- Drip pan round a thermal cycler's wells, above the electrics: 10 ml spills must stay on it. Wiped with alcohol. 4,000 a year.
- Datum: centre of the wells, y back, z up from the heat sink's top; mm.
- Sink: M3 threads (±69.5, 0), (±18, ±62).
- Blocks 106×70, tops z 16. Seal round them: flange 116×80×3.5 at z 9, squeezed 0.5.
- Centres plates of 127.76×85.48.
- Lid: skirt 156×114 lands at z 12.5. Hooks at x ±87.3 to ±94, inner radius 29.6 about (y 0, z 40), pull up 216 / 2 = 108 N each. Handle cheeks, x ±94 to ±103, reach z -3. With the handle raised, the rear ends of its arms, x to ±104.9, dip to y 40, z 27. Open, the lid's rear corner, x to ±104.6, reaches y 136, z 6. Over empty wells the heated platen's rim lands on the plate's guides at z 17 with 100 N.
- Hinge shaft with 13 mm sleeves: y 103, z 40.
- Underside of bezel's top edge: y -152, z 45, sloping 35°; foam between.
- Bridge: 218 wide inside, floor z -10.
- Top cover: 217 wide inside at z 62, narrower above; arched open under the handle's grip, where the deck fills the arch.
- Soft plugs may shut openings.

A spill has to stay on top while hooks pull up from underneath. The deck is one pan moulded in glass-filled PBT, which stands alcohol and is stiff enough to carry the latches; walls are 2.5 mm, at the sides 1.7 mm.

- **Spill:** the gutter round the nest is 2 mm deep over about 12,600 mm², so it holds 25 ml.
- **Nest:** four corner guides leave a plate 0.32 mm a side in x and 0.36 mm in y. Over empty wells they carry the platen: 100 N on about 75 mm² is 1.3 MPa, which is little for this PBT even when hot.
- **Latches:** two blocks have undersides curved to 29.5 mm radius, 0.1 mm inside the hooks. The mould's core shapes them straight from below, so no slide is needed. The windows it leaves in the floor are shut with soft plugs.
- **Moving parts:** side channels go down to z -6, 3 mm under the handle's cheeks. A rear trough at z 2.5 clears the open lid's corner by 3.5 mm. Sideways the handle's arms and the lid's top pass the side walls with 1 mm. Side walls of the full 2.5 mm would leave only 0.2 mm, which moulding tolerance and the lid's play use up, so the lid and handle would scrape. These walls are therefore 1.7 mm thick, thinned from inside because the top cover stands close outside.
- **Fixing:** six hollow posts stand on the sink. Their screws sit in wells under soft caps.
- **Front:** a lip carries the foam under the bezel.

The part in build123d (millimetres):

```python
"""Deck, drawn in the whole product's frame: the brief's datum lies at (0, 63, 136) here."""

from functools import cache
from math import cos, radians, sin, tan
from build123d import *

HALF_WIDTH, TOP, BOTTOM, REAR, SEAM = 120, 210, 8, 227, 163.5
WALL, DRAFT, LEAN = 2.5, 0.6, 0.7
SHOULDER_R, BELLY_R, CHIN_R, REAR_R = 33, 36, 55, 11
SLOPE_ANGLE = 35
SLOPE = Plane((0, -155, 138), (1, 0, 0), (0, -sin(radians(SLOPE_ANGLE)), cos(radians(SLOPE_ANGLE))))  # middle of the bezel's face
NOSE = -92.5
BEVEL = (6, 4)
ARCH_R = 25.5
BEZEL_HIGH = 83
LEDGE_SEAL, LEDGE_SEAL_AT, LEDGE_LIP = (213, 4, 3), 79, -4.5  # foam between the deck's lip and the bezel
CHASSIS_TOP = 124
BRIDGE_T = 2
BLOCK_Y = 63
SINK = (156, 140, 10)
SINK_BASE = CHASSIS_TOP + BRIDGE_T
SINK_TOP = SINK_BASE + SINK[2]
CLAMP_TOP = 145
SEAL = (108, 72)
DECK_X, DECK_FRONT, DECK_REAR, DECK_Z, DECK_RIM = 105.5, -58, 216.5, 151, 198
SIDE_WALL = 1.7  # thinner than the other walls, so that the handle's arms and the open lid pass with 1 mm
CHANNEL_X, CHANNEL_Z, TROUGH_Z, LEDGE_Z = 85, 130, 138.5, 191.5
RECESS, RECESS_Z, NEST_Z = (164, 146), 148.5, 150.5
NEST, GUIDE_Z = (128.4, 86.2), 153  # SBS nest, for the 127.76 x 85.48 outline of a tube tray or half-skirted plate; it has no trench for a full skirt
DECK_SCREWS = [(x, BLOCK_Y + y) for x, y in ((-69.5, 0), (69.5, 0), (-18, 62), (18, 62), (-18, -62), (18, -62))]
LATCH_R, LATCH_X, LATCH_Y, LATCH_LENGTH = 29.5, 93, BLOCK_Y + 2, 30
LATCH_WINDOW = (LATCH_X - CHANNEL_X + 0.9, LATCH_LENGTH + 0.6)
LATCH_WINDOWS = [(s * (CHANNEL_X + LATCH_X + 0.3) / 2, LATCH_Y) for s in (-1, 1)]
CAP_D = 9.5
HINGE, PIVOT = (166, 176), (BLOCK_Y, 176)
CUT, KEEP = Mode.SUBTRACT, Mode.INTERSECT
STACK = (0, BLOCK_Y)
BACK = Plane((0, 0, 0), (-1, 0, 0), (0, 1, 0))  # seen from behind: heights run along +y


def pad(size, start, end, at=(0, 0), r=0, draft=DRAFT, on=Plane.XY):
    """A block (width, length) or a post (diameter) that has its size at height start and narrows toward end."""
    with BuildPart() as block:
        with BuildSketch(Plane(on.from_local_coords((*at, start)), on.x_dir, on.z_dir * (1 if end > start else -1))):
            if not isinstance(size, tuple):
                Circle(size / 2)
            elif r:
                RectangleRounded(*size, r)
            else:
                Rectangle(*size)
        extrude(amount=abs(end - start), taper=draft)
    return block.part


def prism(on, points, start, end, rounds=None, grow=0, draft=0):
    """An outline extruded from start to end; rounds gives the radius at corners by their number."""
    with BuildPart() as block:
        with BuildSketch(on.offset(start)) as outline:
            Polygon(*points, align=None)
            for k, r in (rounds or {}).items():
                fillet(outline.vertices().sort_by_distance((*points[k], 0))[0], r)
            if grow:
                offset(amount=grow, kind=Kind.INTERSECTION)
        extrude(amount=end - start, dir=on.z_dir, taper=draft)
    return block.part


def notch(at, r):
    """Room for a shaft that is lowered in from above, right across the product."""
    y, z = at
    return prism(Plane.YZ, [(y - r - 1, TOP + 5), (y - r, z - r), (y + r, z - r), (y + r + 1, TOP + 5)], -HALF_WIDTH, HALF_WIDTH, {1: r - 1, 2: r - 1})


def grown(size, by):
    return tuple(s + 2 * by for s in size[:2])


def on_slope(s, n):
    return tuple(SLOPE.from_local_coords((0, s, n)))[1:]


def slope_meets(n, z):
    """y, z where the plane n above the slope reaches height z."""
    y0, z0 = on_slope(0, n)
    return y0 + (z - z0) / tan(radians(SLOPE_ANGLE)), z


@cache
def hull(inset=0, upward=False):
    """The outer form, smaller by inset all round. Its walls lean in toward the floor, or, for the top cover's inside, upward and forward."""
    lean = -DRAFT if upward else LEAN
    tip_y, tip_z = on_slope(NOSE + inset, -inset)
    chin = (tip_y + (tip_z - BOTTOM - inset) * tan(radians(SLOPE_ANGLE)), BOTTOM + inset)
    rear = [(REAR - inset + (z - SEAM) * tan(radians(lean)), z) for z in (BOTTOM + inset, TOP - inset)]
    side = Plane((HALF_WIDTH - inset, REAR, SEAM), z_dir=(1, -0.002 * upward, -tan(radians(lean))))
    with BuildPart() as body:
        add(prism(Plane.YZ, [(tip_y, tip_z), chin, *rear, slope_meets(-inset, TOP - inset)], 0, HALF_WIDTH + 10, {1: CHIN_R - inset}))
        split(bisect_by=side, keep=Keep.BOTTOM)
        mirror(about=Plane.YZ)
        flanks = lambda: body.edges().filter_by(lambda e: abs(e.center().X) > 100)
        fillet(flanks().filter_by(lambda e: e.center().Z < tip_z), BELLY_R - inset)
        fillet(flanks().group_by(Axis.Z)[-1], SHOULDER_R - inset)
        fillet(body.faces().sort_by(Axis.Y)[-1].edges(), REAR_R - inset)
        face = body.faces().filter_by(Plane(SLOPE.origin, z_dir=SLOPE.z_dir)).sort_by(SortBy.AREA)[-1]
        chamfer(face.edges(), *(b * (1 - inset / 10) for b in BEVEL), reference=face)
    return body.part


def arch(low=186):
    """The passage under the handle's grip."""
    x, z = HALF_WIDTH - SHOULDER_R + ARCH_R, TOP - SHOULDER_R + ARCH_R
    return prism(BACK, [(-x, 150), (x, 150), (x, z), (-x, z)], -90, -40, {2: ARCH_R, 3: ARCH_R}) & pad((250, 100), low, TOP, (0, -60), draft=0)


def deck_room(grow):
    """The air over the deck; grown by the wall, it is the deck's outside."""
    ledge = [(on_slope(BEZEL_HIGH, 0)[0] - 8, 183.8), (-66, LEDGE_Z), (DECK_FRONT, LEDGE_Z)]
    floor = [*ledge, (DECK_FRONT + 1, DECK_Z), (162, DECK_Z), (184, TROUGH_Z), (DECK_REAR - 1, TROUGH_Z), (DECK_REAR, TOP), (ledge[0][0], TOP)]
    channel = [(13, TOP), (13.5, 146), (40, CHANNEL_Z), (90, CHANNEL_Z), (139, DECK_Z - 1), (140, TOP)]
    half = DECK_X + grow * SIDE_WALL / WALL + (TOP - CHANNEL_Z) * tan(radians(DRAFT))
    with BuildPart() as room:
        add(prism(Plane.YZ, channel, -HALF_WIDTH, HALF_WIDTH, {2: 25, 3: 40}, grow))
        add(pad((2 * (CHANNEL_X - grow + 0.2), 400), CHANNEL_Z - 5, TOP + 5, STACK), mode=CUT)
        add(prism(Plane.YZ, floor, -HALF_WIDTH, HALF_WIDTH, {1: 25, 2: 4, 3: 3, 4: 10, 6: 3}, grow))
        add(pad((2 * half, 400), TOP, CHANNEL_Z - 5, STACK), mode=KEEP)
        add(pad(grown(RECESS, grow), DECK_Z, RECESS_Z - grow, STACK, 3 + grow))
        add(pad(grown(NEST, -grow), RECESS_Z - grow, NEST_Z - grow, STACK, draft=0), mode=CUT)
    return room.part


def latch_windows():
    """Open from below, up to the curved undersides of the latch blocks, whose noses are rounded for the ramps of the hooks."""
    with BuildPart() as blocks:
        with BuildSketch(Plane.YZ) as section:
            with Locations(PIVOT):
                Circle(LATCH_R)
            with Locations((LATCH_Y, DECK_Z)):
                Rectangle(LATCH_LENGTH, 2.8)
                Rectangle(LATCH_LENGTH, 20, mode=KEEP)
            fillet(section.vertices().group_by(Axis.X)[0].sort_by(Axis.Y)[0], 1)
        extrude(amount=HALF_WIDTH, both=True)
    return [pad(LATCH_WINDOW, CHANNEL_Z - 6, DECK_Z - 1, at) - blocks.part for at in LATCH_WINDOWS]


def ledge_lip(under=WALL):
    """Runs under the bezel's top edge and carries its seal."""
    tip, edge = on_slope(LEDGE_SEAL_AT - LEDGE_SEAL[1] / 2, LEDGE_LIP), on_slope(BEZEL_HIGH, 0)[0] + 1
    root = (edge, tip[1] + (edge - tip[0]) * tan(radians(SLOPE_ANGLE)))
    points = [tip, root, (edge + 0.2, 185.5), (edge + WALL + 0.2, 185.5), (edge + WALL, root[1] + 1.2 - under), (tip[0] + 0.05, tip[1] - under)]
    return prism(Plane.YZ, points, -LEDGE_SEAL[0] / 2, LEDGE_SEAL[0] / 2)


def deck_limit():
    """The deck stays inside the top cover, and under the grip fills its arch."""
    return (hull(WALL + 0.5, True) + (arch(175) & hull(0.3))) & pad((250, 320), CHANNEL_Z - 5, DECK_RIM, (0, on_slope(BEZEL_HIGH, 0)[0] + 161.1), draft=0)


def deck_hollows():
    return [pad((116, 80), NEST_Z, NEST_Z - 1, STACK, 1), notch(HINGE, 9), *[pad(CAP_D, RECESS_Z, SINK_TOP + WALL, at) for at in DECK_SCREWS]]


with BuildPart() as deck:
    add(deck_room(WALL))
    add(deck_limit(), mode=KEEP)
    add([pad(CAP_D + 4, RECESS_Z - 1, SINK_TOP, at) for at in DECK_SCREWS])
    add([pad((11, 2), RECESS_Z - 1, SINK_TOP + 1, (x, BLOCK_Y)) for x in (-78.5, 78.5)])
    add(deck_room(0), mode=CUT)
    add(ledge_lip())
    add([pad((LATCH_X - CHANNEL_X + 2, LATCH_LENGTH), PIVOT[1] - LATCH_R, DECK_Z, (s * (CHANNEL_X + LATCH_X - 2) / 2, LATCH_Y)) for s in (-1, 1)])
    add(latch_windows(), mode=CUT)
    with BuildSketch(Plane.XY.offset(RECESS_Z)):  # corner guides
        with Locations(STACK):
            RectangleRounded(*grown(NEST, 2.5), 1)
            Rectangle(*NEST, mode=CUT)
            Rectangle(NEST[0] - 20, 100, mode=CUT)
            Rectangle(140, NEST[1] - 20, mode=CUT)
    extrude(amount=GUIDE_Z - RECESS_Z)
    add(pad(grown(NEST, 1), GUIDE_Z, GUIDE_Z - 1, STACK, draft=45), mode=CUT)
    add(deck_hollows(), mode=CUT)
    add([pad(SEAL, NEST_Z, CLAMP_TOP, STACK, 1.5, 0), *[pad(3.4, SINK_TOP, SINK_TOP + WALL, at, draft=0) for at in DECK_SCREWS]], mode=CUT)

result = deck.part
```
